Please design the piece that ties a brace to an upright on a tractor-mounted sprayer. The upright is a vertical steel tube, 50 mm square outside, and the piece has to slide down over it from the top. An 11 mm hole for an M10 bolt crosses the upright from left to right; take its axis as the datum. The brace is a solid 25 mm square steel bar. It meets your piece from behind, on the upright's middle line, rising toward it at 11 degrees, with its axis 31.5 mm above the datum. When the machine bounces, the brace pulls with up to 2.5 kN. It all lives outdoors. We need ten a year.

The piece must surround a 50 mm tube, take a welded bar behind and a bolt across. A length of 60 x 60 x 4 mm S235 tube does all three with one saw cut at each end and one drilling.

Its inside is 52 mm, which leaves a nominal 1 mm a side over the upright. Tolerances can take 1.9 of those 2 mm (0.6 on its outside, 0.8 on its two walls, 0.5 on the upright), and the tube's welded seam leaves a bead inside. Grind that bead flush over the whole length, or the piece may not slide on. It is 100 mm long, with the 11 mm hole at half length through both side walls. The brace's upper edge then lies 44 mm above the hole, which leaves about 5.5 mm of flat wall, below the end's chamfer, for the weld over it.

The pull bends the rear wall between the side walls: 2,500 N x 56 mm / 8 = 17.5 N m. If only half the length works, that is 131 MPa, under the yield of 235. The bolt bears the downward part of the pull, about 0.5 kN; even the whole pull would shear it at only 22 MPa.

The saw leaves both ends sharp, where a hand fits the bolt, so their edges are chamfered by 0.3 mm, inside and out. Bare S235 rusts outdoors, so it is painted once the brace is welded on.

The part in build123d (millimetres):

```python
"""Collar. It lies along x, which points up the upright, with its lower end at x = 0; the bolt's axis, the brief's datum, runs along z at x = 50."""

import math
from typing import NamedTuple
from build123d import *

X = Vector(1, 0, 0)
Z = Vector(0, 0, 1)
ON_BASE = (Align.CENTER, Align.CENTER, Align.MIN)
CLEAR = {3: 3.4, 4: 4.5, 5: 5.5, 6: 6.6, 8: 9, 10: 11}  # clearance holes
EDGE_BREAK, MITRE_BREAK = 0.3, 0.2  # the chamfer on square cuts that a hand meets, and the radius on slanted ones


def tan(a): return math.tan(math.radians(a))


class Drilled(NamedTuple):
    at: tuple
    along: Vector
    d: float
    depth: float
    tapped: bool = False
    countersink: float = 0


class Tube(NamedTuple):
    """A length of stock along x from 0: w along y, h along z (round if h is 0, solid if wall is 0); its ends lean by `cuts` degrees toward +x.
    `open_ends` (0 the first, -1 the last) are those that a hand meets, whose edges are broken."""
    w: float
    h: float
    wall: float
    length: float
    cuts: tuple = (0, 0)
    holes: tuple = ()
    open_ends: tuple = ()
    edge_r: float = 0

    @property
    def corner(self):
        return self.edge_r or 1.5 * (self.wall or 1)


def holes(section, face, stations, d, tapped=False, through=False):
    """Holes on the middle line of the face of a tube that looks along `face`: in that wall, or through both."""
    w, h, wall = section
    across = (w if face.Y else h) or w
    return tuple(Drilled(tuple(X * s + face * across / 2), -face, d, across + 4 if through else wall + 6, tapped) for s in stations)


COLLAR_L = 100
COLLAR_SIZE = (60, 60, 4)
COLLAR = Tube(*COLLAR_SIZE, COLLAR_L, holes=holes(COLLAR_SIZE, Z, [COLLAR_L / 2], CLEAR[10], through=True), open_ends=(0, -1))


def rod(d, a, b, mode=Mode.ADD):
    a, b = Vector(a), Vector(b)
    with Locations(Plane(a, z_dir=b - a)):
        Cylinder(d / 2, (b - a).length, align=ON_BASE, mode=mode)


def bore(d, a, b):
    rod(d, a, b, Mode.SUBTRACT)


def drill(hole):
    at = Vector(hole.at)
    bore(hole.d, at - hole.along, at + hole.along * hole.depth)
    if hole.countersink:
        with Locations(Plane(at, z_dir=hole.along)):
            Cone(hole.countersink / 2, hole.d / 2 - 0.5, (hole.countersink - hole.d) / 2 + 0.5, align=ON_BASE, mode=Mode.SUBTRACT)


tube = COLLAR

with BuildPart() as part:
    with BuildSketch(Plane.YZ.offset(-2 * tube.w)):
        if tube.h:
            RectangleRounded(tube.w, tube.h, tube.corner)
            if tube.wall:
                RectangleRounded(tube.w - 2 * tube.wall, tube.h - 2 * tube.wall, tube.corner - tube.wall, mode=Mode.SUBTRACT)
        else:
            Circle(tube.w / 2)
            if tube.wall:
                Circle(tube.w / 2 - tube.wall, mode=Mode.SUBTRACT)
    extrude(amount=tube.length + 4 * tube.w)
    split(bisect_by=Plane((0, 0, 0), z_dir=(1, 0, -tan(tube.cuts[0]))), keep=Keep.TOP)
    split(bisect_by=Plane((tube.length, 0, 0), z_dir=(1, 0, -tan(tube.cuts[1]))), keep=Keep.BOTTOM)
    for end in tube.open_ends:
        rim = part.faces().sort_by(Axis.X)[end].edges()
        fillet(rim, MITRE_BREAK) if tube.cuts[end] else chamfer(rim, EDGE_BREAK)
    for hole in tube.holes:
        drill(hole)

result = part.part
```
